This terminal connects one AAA cell in a toy's battery bay to a soldered lead. The same piece must serve at either pole.

Heights are from the toy's back. The bay is open at height 0 and its floor is at 12.5. The terminal slides in from the open side, against the end wall, into a plastic groove 9.6 mm wide and 0.53 mm thick. In the floor is a slot 3.4 mm wide, 1.6 mm deep, for whatever leads out to the wire; there is free space beyond it up to height 20. The cell's axis is at height 7.25, midway across the groove. At the plus end the cell's button touches the terminal directly. The groove's lips stand 1.1 mm in front of the plate's face, 7.8 mm apart, and can stop the cell's shoulder there, while the button may be only 0.8 mm high. At the minus end a coil spring, 3.4 mm inside, is soldered on and has to be centred.

Contact force is 3.5 N and current up to 1.3 A. Cells get changed often and sometimes leak. 200,000 a year.

A flat plate does nearly everything here, so it is stamped from 0.5 mm steel and nickel-plated, which gives a solderable surface that resists corrosion.

The plate is 9.1 mm wide and slides freely into the groove. Near its inner end a barb on each edge brings the width to 10.0 mm. The barbs bite 0.2 mm into each side of the 9.6 mm groove, so changing cells doesn't pull the terminal out.

One dimple at height 7.25 serves both poles. It stands 0.7 mm high, 1.8 mm across on top and 3.2 mm at its foot. At the plus end it reaches out to the cell's button; at the minus end it fits inside the 3.4 mm spring and centres it for soldering.

A tag 3 mm wide passes through the floor's slot and ends at height 18, with a 1.1 mm hole for the wire, so soldering happens away from the cells. Its section of 1.5 mm² is ample for 1.3 A.

The part in build123d (millimetres):

```python
"""End contact."""

import math
from build123d import *

DRAFT = 0.6  # ribs, bosses and bores
CELL_PITCH = 11
CELL_Z = 7.25
BAY_Z = 12.5
CONTACT_T, CONTACT_Z0, CONTACT_W, TAG_W, TAG_Z, TAG_HOLE = 0.5, 2.1, 9.6, 3, 18, 1.1
DIMPLE_D, DIMPLE_H, CONTACT_BARB = 1.8, 0.7, 0.2  # a dimple meets the shortest plus pole, or centres a spring


def polar(r, angle):
    return r * math.cos(math.radians(angle)), r * math.sin(math.radians(angle))


def slope(angle):
    return math.tan(math.radians(angle))


def outline(*points):
    """A flat face through (x, y) points. (x, y, r) rounds that corner; a point given as a list is the middle of an arc."""
    edges, corners = [], [p for p in points if isinstance(p, tuple)]
    for k, start in enumerate(points):
        if isinstance(start, tuple):
            ahead, after = points[(k + 1) % len(points)], points[(k + 2) % len(points)]
            edges.append(Edge.make_line(start[:2], ahead[:2]) if isinstance(ahead, tuple) else Edge.make_three_point_arc(start[:2], tuple(ahead), after[:2]))
    face = Face(Wire(edges))
    for x, y, r in (p for p in corners if len(p) == 3):
        face = face.fillet_2d(r, [face.vertices().sort_by_distance((x, y, 0))[0]])
    return face if face.normal_at().Z > 0 else -face


def other_side(points):
    """The same points mirrored about the Y axis, running back."""
    return [type(p)((-p[0], *p[1:])) for p in reversed(points)]


def post(at, d, z0, z1, draft=DRAFT):
    """A round boss or bore, d across at z0 and narrowing toward z1."""
    height = abs(z1 - z0)
    plane = Plane((at[0], at[1], z0), x_dir=(*polar(1, 37), 0), z_dir=(0, 0, 1 if z1 > z0 else -1))
    return Solid.make_cone(d / 2, d / 2 - height * slope(draft), height, plane) if draft else Solid.make_cylinder(d / 2, height, plane)


def turned(*points):
    """The (radius, z) outline revolved about Z."""
    return Solid.revolve(Rot(0, 0, 268) * Rot(90, 0, 0) * outline(*points), 360, Axis.Z)


def contact_corners(cells, tag):
    """A contact's outline: x across the cells, y into the bay; a barb on each edge bites into its groove."""
    x, top = (CONTACT_W + (cells - 1) * CELL_PITCH) / 2, BAY_Z - 0.05
    side = [(x - 0.25, CONTACT_Z0, 0.6), (x - 0.25, top - 4), (x + CONTACT_BARB, top - 3.6), (x + CONTACT_BARB, top - 3.2), (x - 0.3, top, 0.4)]
    side += [(TAG_W / 2, top), (TAG_W / 2, TAG_Z, 1)] if tag else []
    return [*side, *other_side(side)]


def dimple_places(cells):
    return [((k - (cells - 1) / 2) * CELL_PITCH, CELL_Z) for k in range(cells)]


def dimples(cells, z):
    return [Pos(*at, z) * turned((0, 0), (DIMPLE_D / 2 + DIMPLE_H, 0), (DIMPLE_D / 2, DIMPLE_H), (0, DIMPLE_H)) for at in dimple_places(cells)]


with BuildPart() as contact:
    extrude(outline(*contact_corners(1, True)), CONTACT_T, (0, 0, 1))
    add(dimples(1, CONTACT_T))
    add([*dimples(1, 0), post((0, TAG_Z - TAG_W / 2), TAG_HOLE, 0, CONTACT_T, 0)], mode=Mode.SUBTRACT)

result = contact.part
```
